- Closes one side of a floor-standing nitrogen dry cabinet, beside its bays. One part is to serve left and right.
- It fills a frame opening 599.2 mm front to back and 1,340.7 mm high, between 25.4 mm square tubes with 3 mm corner radii. The frame is already welded, so the opening can't be adjusted.
- Its outer face lies flush with the tubes.
- Behind it, the edges of the bays' floor, ceiling and front sheets come to 9.7 mm from that flush face, along the opening's edges.
- Neither contents nor gas pressure load it. People see it, touch it and wipe it with dilute alcohol, at 15 to 35 °C.
- 120 a year.

The skin has to fill a fixed opening, flush, with under 10 mm of depth at its edges. I make it a shallow tray of 1.21 mm stainless 304, laser cut and folded, which resists alcohol and needs no press tool at 120 a year.

- **Flanges.** All four are 9 mm deep. They stiffen the edges of the large flat face and stop 0.7 mm short of the sheets behind. The tubes' corners take up the first 3 mm, so 6 mm of flange lies against flat tube.
- **Outline.** It measures 598.6 × 1,340.1 mm, 0.6 mm under the opening each way. Pushed into one corner, it touches two tubes, and the whole gap falls on the other two sides, where the weld bridges it.
- **Corners.** They are left open, so the four folds don't collide.

The tray is symmetrical and has no holes, so the same part fits both sides.

The model, in build123d:

```python
"""Side skin."""

from build123d import *

T, BEND_R = 1.21, 1.6  # 18 gauge sheet and its inside bend radius
FOLD = T + BEND_R
TUBE = 25.4
HALF = TUBE / 2
DEPTH = 650
HEIGHT = 1700
MID_Z = 320
TOP_Z = HEIGHT - T - HALF
CROSS_L = DEPTH - 2 * TUBE
MULLION_L = TOP_Z - MID_Z - TUBE
SKIN_D, SEAM = 9, 0.6  # a skin is pushed into its lower front corner; the welds bridge the fit-up gap on the far sides
SKIN_W = CROSS_L - SEAM


def folded(length, *outside):
    """A strip along x, folded to a line of (y, z) points on its outside."""
    with BuildPart() as strip:
        with BuildSketch(Plane.YZ):
            with BuildLine():
                FilletPolyline(*outside, radius=FOLD)
                offset(amount=T, side=Side.RIGHT)
            make_face()
        extrude(amount=length / 2, both=True)
    return strip.part


def channel(length, width, depth, lip=0):
    line = [(-width / 2, -depth), (-width / 2, 0), (width / 2, 0), (width / 2, -depth)]
    return folded(length, *([(lip - width / 2, -depth), *line, (width / 2 - lip, -depth)] if lip else line))


w = SKIN_W
h = MULLION_L - SEAM
depth = SKIN_D
lip = 0

with BuildPart() as tray:
    add(channel(w - 2 * FOLD, h, depth, lip))
    add(channel(h - 2 * FOLD, w, depth), rotation=(0, 0, 90))

result = tray.part
```
